Two wing panels of a folding aircraft turn on one axis. This hollow shaft carries the one nearer the body, and the other panel's shaft runs inside it. Heights are from the fixed housing's face, positive toward the wings.

- Housing bearings, 25 × 37 × 7 mm: from -7 to 0 and from -15 to -8.
- Inner bearings, 12 × 21 × 5 mm: from 0.5 to 5.5 and from -13 to -8. An 11.9 mm stem continues below, in a 14.6 mm spacer that bears on the lower bearing's inner ring and turns with the stem.
- Wing root: a 40 mm recess whose floor is at 5.5; four M3 on 32 mm.
- Stop lug, 4 mm thick, from -19.5 to -15.5, held axially; a 0.5 mm shim fills the gap between it and the lower housing bearing.
- Damper: socket 20 mm round with flats 18 mm apart, from -25 to -21.2.
- Loads: 10.5 N m of wing bending, 1.6 N m of spring torque.
- Both panels must run true to each other.
- 400 a year.

True running decides the process. The outer journal, the flange and the inner bearings' seat are turned in one chucking, so they share an axis whatever the chuck does.

Between the two sets of bearings only 2 mm of wall is left. Its modulus is about 770 mm³, so 10.5 N m gives 14 MPa, far below what 7075 bears. The alloy also gives good threads in the flange, which is 40 mm across and 4.5 mm thick and tapped M3 right through.

A 28 mm shoulder, 1 mm high, meets the upper bearing's inner ring and keeps the flange off the housing. Below the bearings the shaft steps down to 20 mm, so they slide freely as far as the 25 mm journal. That has one press diameter throughout, so the upper bearing is pressed along all of it, past the lower one's seat. Two flats 18 mm apart there drive both lug and damper, and a circlip groove holds the lug.

The bore narrows to 15.5 mm under the lower inner bearing. That ledge locates it and still clears the spacer round the stem, by 0.45 mm a side.

The model, in CadQuery:

```python
"""Outer shaft."""

import cadquery as cq

ROOT_T = 10
BIG, SMALL = (25, 37, 7), (12, 21, 5)  # bearings 6805 and 6801
BIG_WS, SMALL_WS = (-7, -15), (0.5, -13)
SMALL_PRESS = 0.01
SHAFT_PRESS = 0.01
NEAR_W = 6
SHAFT_FLANGE_D = 40
SHAFT_FLANGE_T = 4.5
ROOT_PCD = 32
OUTER_END_D, OUTER_FLATS, OUTER_BORE, OUTER_END = 20, 18, 15.5, -25
OUTER_LUG_W = -19.5


def turned(points):
    """A solid of revolution about Z from its (radius, height) corners."""
    return cq.Workplane("XZ").polyline(points).close().revolve(360, (0, 0, 0), (0, 1, 0))


def groove_ring(radius, top, width):
    return turned([(radius, top), (radius + 2, top), (radius + 2, top - width), (radius, top - width)])


FLANGE_TOP = NEAR_W - ROOT_T / 2 + SHAFT_FLANGE_T
SMALL_SEAT_R = (SMALL[1] - SMALL_PRESS) / 2
OUTER_JOURNAL_R = (BIG[0] + SHAFT_PRESS) / 2
OUTER_GROOVE = (9.5, OUTER_LUG_W, 1.3)  # circlip DIN 471 20: radius, top, width
OUTER_OUTSIDE = [(OUTER_END_D / 2 - 0.4, OUTER_END), (OUTER_END_D / 2, OUTER_END + 0.4), (OUTER_END_D / 2, BIG_WS[1] + 0.1), (OUTER_JOURNAL_R - 0.4, BIG_WS[1] + 0.1),
                 (OUTER_JOURNAL_R, BIG_WS[1] + 0.5), (OUTER_JOURNAL_R, 0), (14, 0), (14, FLANGE_TOP - SHAFT_FLANGE_T), (SHAFT_FLANGE_D / 2 - 0.02, FLANGE_TOP - SHAFT_FLANGE_T),
                 (SHAFT_FLANGE_D / 2 - 0.02, FLANGE_TOP - 0.4), (SHAFT_FLANGE_D / 2 - 0.42, FLANGE_TOP)]
OUTER_INSIDE = [(SMALL_SEAT_R + 0.3, FLANGE_TOP), (SMALL_SEAT_R, FLANGE_TOP - 0.3), (SMALL_SEAT_R, SMALL_WS[1]), (OUTER_BORE / 2, SMALL_WS[1]), (OUTER_BORE / 2, OUTER_END)]
OUTER_LUG_FLATS = (OUTER_END_D, OUTER_FLATS, OUTER_END, BIG_WS[1] - 0.2)  # diameter, width across, from and to


def beside_flats(d, across, low, high):
    """What is milled off a shaft to leave two flats."""
    return (
        cq.Workplane("XY", origin=(0, 0, low))
        .pushPoints([(0, across / 2 + d / 4), (0, -across / 2 - d / 4)])
        .rect(2 * d, d / 2)
        .extrude(high - low)
    )


shaft = (
    turned(OUTER_OUTSIDE + OUTER_INSIDE)
    .cut(groove_ring(*OUTER_GROOVE))
    .cut(beside_flats(*OUTER_LUG_FLATS))
    .copyWorkplane(cq.Workplane("XY", origin=(0, 0, FLANGE_TOP)))
    .polarArray(ROOT_PCD / 2, 45, 360, 4)
    .hole(3, SHAFT_FLANGE_T)  # M3
)

result = shaft
```
